A tape library's robot runs along the aisle on this part. 3,000 a year, indoors.

Datum: the picker's turning axis; z from the library's underside.
- Track lips, z 3.5 to 5.5, have their edges at x ±94. Four plastic shoes slide on them, 16 long, with a 2.6 web centred at x ±92.45.
- Chassis floor at z 1; the elevator comes down to z 5.5 and stops there. Two of its M3 screws end in its underside at (±68, 64) and need 4 mm holes below them. The picker's slider then reaches out over the sides at z 11.4.
- Two 8 mm posts stand at (±68, 76) on z 5.5, M3 from below. A 4 mm lead screw ends at (44.4, 76).
- Travel motor, 16 in diameter: axis (−93, 76), seat z 15.5, 5 mm collar, M2 screws 5.5 either side along y. Its pinion drives a rack at x −102.
- Circuit board, upright: back at y 95, M3 at x ±28, z 20/80.
- Sensor: M3 at (90.6, 88.5).
- Chassis stops meet it at y −61 and 93.
- Load: 15 N sideways, up to 150 above the plate.

Between floor and elevator there is room for one flat sheet, level with the track lips: 2 mm galvanised steel at z 3.5 to 5.5. It is cut by laser and folded, and the sensor's hole is tapped.

The shoes sit in notches, 98 mm apart on the left and 124 mm on the right. The rack pulls 102 mm off the middle; with friction of 0.2 a guide shorter than 2 x 0.2 x 102 = 41 mm would jam, so both are long enough.

The side push gives 15 x 150 = 2,250 Nmm, or 12 N at shoes 185 mm apart. It bends the 39 mm strip under the posts, with I = 39 x 2³ / 12 = 26 mm⁴: half the moment comes in at each post, 24.5 mm from the shoes and 68 from the middle, so they lean by about 2,250 x ((24.5² + 68²) / (2 x 185) - 185 / 24) / (210,000 x 26) = 0.0026 rad, or 0.4 mm at 150 up, in line with the push. The elevator's load lies around the picker's axis, 76 mm off the posts, and would make them lean fore and aft on a flat sheet, so flanges are folded up to z 11 between the shoes.

The middle is open, 140 x 93 mm. An ear steps up to z 15.5 for the travel motor, which puts the pinion beneath it. A wall 68 mm wide folds up to z 100 and carries the board on clinched standoffs.

CAD program (CadQuery, mm):

```python
"""Carriage."""

from math import sqrt
import cadquery as cq

SIDES = (-1, 1)


def grid(xs, ys):
    return [(x, y) for x in xs for y in ys]


T = 1
T2 = 2
DIMPLE = 2.5
DECK = T + DIMPLE
STANDOFF_D = 4.2
STANDOFF = 6
UPRIGHT = 89
ROBOT_Z, ROBOT_HOLES = 50, grid((-28, 28), (-30, 30))
MODULE = 1
PINION = 18
WHEEL = 158
CENTRES = MODULE * (PINION + WHEEL) / 2
TOWER = 76
POST_X = 68
TRAVEL_X = -93
AXIS_X = sqrt(CENTRES**2 - TOWER**2)  # of the lead screw
TRACK_X, CARRIAGE_Y, SHOE = (94, 112, 130), (-61, 93), (16, 2.6, 3)  # a track's lip and its beam
SHOES = [(-1, -48), (-1, 50), (1, -48), (1, 76)]  # side and y
CARRIAGE_TOP = DECK + T2
TRAVEL_EAR = 15.5
BUSH_HOLES = grid([0], (-12, 12))
TRAVEL_SENSOR = (90.6, 88.5)
LARGE_HOLES = grid([0], (-5.5, 5.5))


def box(x0, x1, y0, y1, z0, z1):
    centre = ((x0 + x1) / 2, (y0 + y1) / 2, (z0 + z1) / 2)
    return cq.Workplane(origin=centre).box(abs(x1 - x0), abs(y1 - y0), abs(z1 - z0))


def deck(x0, x1, y0, y1):
    return box(x0, x1, y0, y1, DECK, CARRIAGE_TOP)


def holes(places, d, top=CARRIAGE_TOP):
    return cq.Workplane(origin=(0, 0, top)).pushPoints(places).circle(d / 2).extrude(-T2)


def flange(plane, side, root, face, top, width):
    """Sheet bent up from the deck: from root to its outer face; the inside radius is T2."""
    bend = face - 2 * T2
    return (
        plane.moveTo(side * root, DECK)
        .lineTo(side * bend, DECK)
        .tangentArcPoint((side * face, DECK + 2 * T2), relative=False)
        .lineTo(side * face, top)
        .lineTo(side * (face - T2), top)
        .lineTo(side * (face - T2), DECK + 2 * T2)
        .tangentArcPoint((side * bend, CARRIAGE_TOP), relative=False)
        .lineTo(side * root, CARRIAGE_TOP)
        .close()
        .extrude(width)
    )


SHOE_X = TRACK_X[0] - 0.25 - SHOE[1] / 2

edge, front = TRACK_X[0] - 0.5, UPRIGHT - T2
flanges = [(s, SHOES[0][1] + 13, y - 13) for s, y in SHOES[1::2]]  # between the shoes: they keep the posts upright

carriage = (
    deck(-edge, edge, CARRIAGE_Y[0], 63)
    .union(deck(-77.5, edge, 0, front))
    .union(deck(79, edge, 0, CARRIAGE_Y[1]))
    .cut(deck(-70, 70, -45, 48))
)
for s, start, end in flanges:
    carriage = carriage.cut(deck(s * 85, s * edge, start - 2, end + 2))
carriage = carriage.cut(
    cq.Workplane(origin=(0, 0, DECK))
    .pushPoints([(s * SHOE_X, y) for s, y in SHOES])
    .rect(SHOE[1] + 0.1, SHOE[0] + 0.2)
    .extrude(T2)
)

for s, start, end in flanges:
    carriage = carriage.union(flange(cq.Workplane("XZ", origin=(0, end, 0)), s, 83, 91, 11, end - start))

travel_ear = (
    cq.Workplane("XZ", origin=(0, TOWER + 9, 0))
    .moveTo(-74, DECK)
    .lineTo(-77.5, DECK)
    .tangentArcPoint((-81.5, DECK + 2 * T2), relative=False)
    .lineTo(-81.5, TRAVEL_EAR - 2 * T2)
    .tangentArcPoint((-83.5, TRAVEL_EAR - T2), relative=False)
    .lineTo(-102, TRAVEL_EAR - T2)
    .lineTo(-102, TRAVEL_EAR)
    .lineTo(-83.5, TRAVEL_EAR)
    .tangentArcPoint((-79.5, TRAVEL_EAR - 2 * T2), relative=False)
    .lineTo(-79.5, DECK + 2 * T2)
    .tangentArcPoint((-77.5, CARRIAGE_TOP), relative=False)
    .lineTo(-74, CARRIAGE_TOP)
    .close()
    .extrude(18)
)
upright = (
    flange(cq.Workplane("YZ", origin=(-34, 0, 0)), 1, front - 5, front + 4, 100, 68)
    .cut(box(-18, 18, front, front + 4, 20, 74))
    .cut(
        cq.Workplane("XZ", origin=(0, UPRIGHT + STANDOFF, ROBOT_Z))
        .pushPoints(ROBOT_HOLES)
        .circle(STANDOFF_D / 2)
        .extrude(STANDOFF)
    )
)

carriage = (
    carriage.union(travel_ear)
    .union(upright)
    .cut(holes([(s * POST_X, TOWER) for s in SIDES], 3.2))
    .cut(holes([(s * POST_X, TOWER + BUSH_HOLES[0][1]) for s in SIDES], 4))
    .cut(holes([TRAVEL_SENSOR], 3))
    .cut(holes([(AXIS_X, TOWER)], 4.4))
    .cut(holes([(TRAVEL_X, TOWER)], 5.1, TRAVEL_EAR))
    .cut(holes([(TRAVEL_X + x, TOWER + y) for x, y in LARGE_HOLES], 2.2, TRAVEL_EAR))
)

result = carriage
```
